Fixed body of a microscope focus drive; a slide runs in it on crossed rollers. Millimetres from the middle of the frame face's front edge: x across, y along travel, d depth.

- Frame: M4 at x ±32.5, y 23.5 and 112.5.
- Slide: 45 wide, top at d 8.5, travel ±8.5. Track lines x ±23.25, d 17; 5 mm rollers on bonded steel strips 1 × 4.2 × 130, kept in by M4 end screws at x −31.
- Right track: separate bar, x 24–37.5, d 10–26, clamped by M4 at x 32.5, y 11, 65, 119. This plate must push it inward at y 32, 54, 76, 98, where 11 mm notches free x above 32.
- Bracket on the frame face: M4 at (−16.5, 14), (16.5, 37.5); 3 mm dowels (−16.5, 21.5), (16.5, 29); M4 from below (±12, 51.5).
- Nut arm 16 × 12 at y 25; its foot, 16 wide, y 19–41, enters through the plate.
- Stop: 7 mm screw head on the slide, y 80, reaching d 4.5.
- Jam: 1 kN thrust, tracks spread by 2.5 kN.
- 600 yearly.

The plate has to be a stiff channel and a drilling pattern at once, so it is milled from aluminium, 75 × 26 mm in section, and anodised black. Steel strips carry the rollers, so the body itself need not be hard.

An 8 mm web leaves 0.5 mm over the slide and gives the M4 screws in the bracket's legs nearly two diameters of thread. The left shoulder is solid, 13.5 mm wide, with a 90° V seat cut along it. Its root lies (2.5 + 1 + 0.05) × √2 = 5.0 mm from the track line. On the right the plate steps back to a 10 mm ledge for the bar. Four lugs, 5 mm thick and 10 mm long, reach down into the bar's notches and carry M4 set screws level with the rollers.

The nut arm sweeps 29 mm, so its slot is 18 × 36 mm, which also lets the foot through. The stop slot is 24 mm long: 17 mm of travel plus the 7 mm head.

CAD program (build123d, mm):

```python
"""Guide plate. Origin: middle of the top front edge, on the frame face; z runs up, so depth d is -z. The left shoulder is part of it; the gib is screwed under its right edge, and backed by four lugs."""

import math
from build123d import *

STROKE = 14
OVERTRAVEL = 1.5  # from each end of the stroke to the hard stop
PLATE_TOP = 35  # this and TRACK_Z are heights above the slide's underside
MID_Y = 25  # middle of the nut arm at mid-stroke
PITCH = {2: 0.4, 3: 0.5, 4: 0.7}
CLEAR = {2: 2.4, 3: 3.4, 4: 4.5}
COUNTERBORE = 8  # for M4
DRILL_POINT = 118
LEAD_IN = 0.3
DOWEL_PRESS = 2.98
PLATE_W, PLATE_L, PLATE_H, WEB = 75, 130, 26, 8
PLATE_BEVEL = 1
SHOULDER_X = 24
GIB_H, GIB_STEP_X = 16, 24.5
EDGE_X = 32.5
FRAME_HOLE_Y, FRAME_HOLE_DEPTH = (23.5, 112.5), 8
GIB_SCREW_Y = (11, 65, 119)
M4_SINK = 4.5
LUG_Y = (32, 54, 76, 98)
LUG_L = 10
LUG_T = 5
END_SCREW_X = 31
END_THREAD = 6.2
NECK_SLOT_W, NECK_SLOT_L, NECK_SLOT_R = 18, 36, 2.5
RELIEF_X, RELIEF_Y, RELIEF_D, RELIEF_DEPTH = 26, 50.5, 13, 1.5
STOP_Y, STOP_HEAD, STOP_SLOT_W = 80, 7, 8  # hard stop
TRAVEL = STROKE + 2 * OVERTRAVEL
STOP_SLOT_L = TRAVEL + STOP_HEAD
TRACK_Z = 18
ROLLER_D = 5
RACE_T = 1
BOND = 0.05  # film of epoxy under each race
VEE = (ROLLER_D / 2 + RACE_T + BOND) * math.sqrt(2)  # from a track's middle to the root of each V seat
SLIDE_W = 45
TRACK_X = (SLIDE_W / 2 + SHOULDER_X) / 2
WALL_Y = 45
WALL_T = 13
FOOT_SCREWS = ((-16.5, 14), (16.5, 37.5))
WALL_SCREW_X = 12
FOOT_DOWELS = ((-16.5, 21.5), (16.5, 29))
HIGH = (Align.CENTER, Align.CENTER, Align.MAX)
SIDES = (-1, 1)
DOWN = (0, 0, -1)
FORE = (0, -1, 0)
AFT = (0, 1, 0)
WALL_SCREWS = [(s * WALL_SCREW_X, WALL_Y + WALL_T / 2) for s in SIDES]


def across(y):
    """The plane square to the travel at y. Its x and y are the piece's x and z, and it faces the front."""
    return Plane.XZ.offset(-y)


def mouth(at, out):
    """The place of a hole or screw whose mouth or head faces the way out."""
    return Plane(origin=at, z_dir=out).location


def point_of(d):
    """Length of a drill's point."""
    return d / 2 / math.tan(math.radians(DRILL_POINT / 2))


def core_depth(d, depth):
    """How deep the tap drill goes under a blind thread."""
    return depth + 1.6 * PITCH[d]


def tapped(d, depth):
    """The room of a blind thread below z = 0, with the tap drill's end."""
    core, end = d - PITCH[d], core_depth(d, depth)
    outline = [(0, 0, 0), (d / 2, 0, 0), (d / 2, 0, -depth), (core / 2, 0, -depth), (core / 2, 0, -end), (0, 0, -end - point_of(core))]
    return Solid.revolve(Face(Wire.make_polygon(outline)), 360, Axis.Z)


def vee(root, z, way):
    """Corners of a 90 degree V seat with its root at (root, z), open toward way."""
    return [(root, z), (root + way * VEE, z - way * VEE), (root + way * VEE, z + way * VEE)]


half, track, seat = PLATE_W / 2, TRACK_Z - PLATE_TOP, GIB_H - PLATE_H
with BuildPart() as plate:
    with BuildSketch(across(0)):
        Polygon((-half, 0), (-half, -PLATE_H), (-SHOULDER_X, -PLATE_H), (-SHOULDER_X, -WEB), (GIB_STEP_X, -WEB), (GIB_STEP_X, seat),
                (half, seat), (half, -PLATE_BEVEL), (half - PLATE_BEVEL, 0), align=None)
        Polygon(*vee(-TRACK_X - VEE, track, 1), align=None, mode=Mode.SUBTRACT)
    extrude(amount=PLATE_L, dir=AFT)
    with Locations(*[(half - LUG_T / 2, y, seat) for y in LUG_Y]):
        Box(LUG_T, LUG_L, GIB_H, align=HIGH)
    with Locations(*[mouth((half, y, track), (1, 0, 0)) for y in LUG_Y]):
        Hole(4 / 2, LUG_T)
    with BuildSketch():
        with Locations((0, MID_Y)):
            RectangleRounded(NECK_SLOT_W, NECK_SLOT_L, NECK_SLOT_R)
        with Locations((0, STOP_Y)):
            SlotOverall(STOP_SLOT_L, STOP_SLOT_W, rotation=90)
    extrude(amount=-WEB, mode=Mode.SUBTRACT)
    with Locations(*[(s * RELIEF_X, RELIEF_Y) for s in SIDES]):
        Hole(RELIEF_D / 2, RELIEF_DEPTH)
    with Locations(*[(EDGE_X, y) for y in GIB_SCREW_Y + FRAME_HOLE_Y], *FOOT_SCREWS):
        Hole(4 / 2)
    with Locations(*[mouth((x, y, -WEB), DOWN) for x, y in WALL_SCREWS]):
        CounterBoreHole(CLEAR[4] / 2, COUNTERBORE / 2, M4_SINK)
    with Locations(*[(-EDGE_X, y) for y in FRAME_HOLE_Y]):  # with the two on the right: M4 to the microscope's frame
        add(tapped(4, FRAME_HOLE_DEPTH), mode=Mode.SUBTRACT)
    with Locations(*FOOT_DOWELS):
        Hole(DOWEL_PRESS / 2)
    with Locations(*[(EDGE_X, y) for y in GIB_SCREW_Y], *[(s * EDGE_X, y) for s in SIDES for y in FRAME_HOLE_Y], *FOOT_SCREWS):
        Cone(2, 2 + LEAD_IN, LEAD_IN, align=HIGH, mode=Mode.SUBTRACT)
    with Locations(*FOOT_DOWELS):
        Cone(DOWEL_PRESS / 2, DOWEL_PRESS / 2 + LEAD_IN, LEAD_IN, align=HIGH, mode=Mode.SUBTRACT)
    with Locations(mouth((-END_SCREW_X, 0, track), FORE), mouth((-END_SCREW_X, PLATE_L, track), AFT)):
        add(tapped(4, END_THREAD), mode=Mode.SUBTRACT)

result = plate.part
```
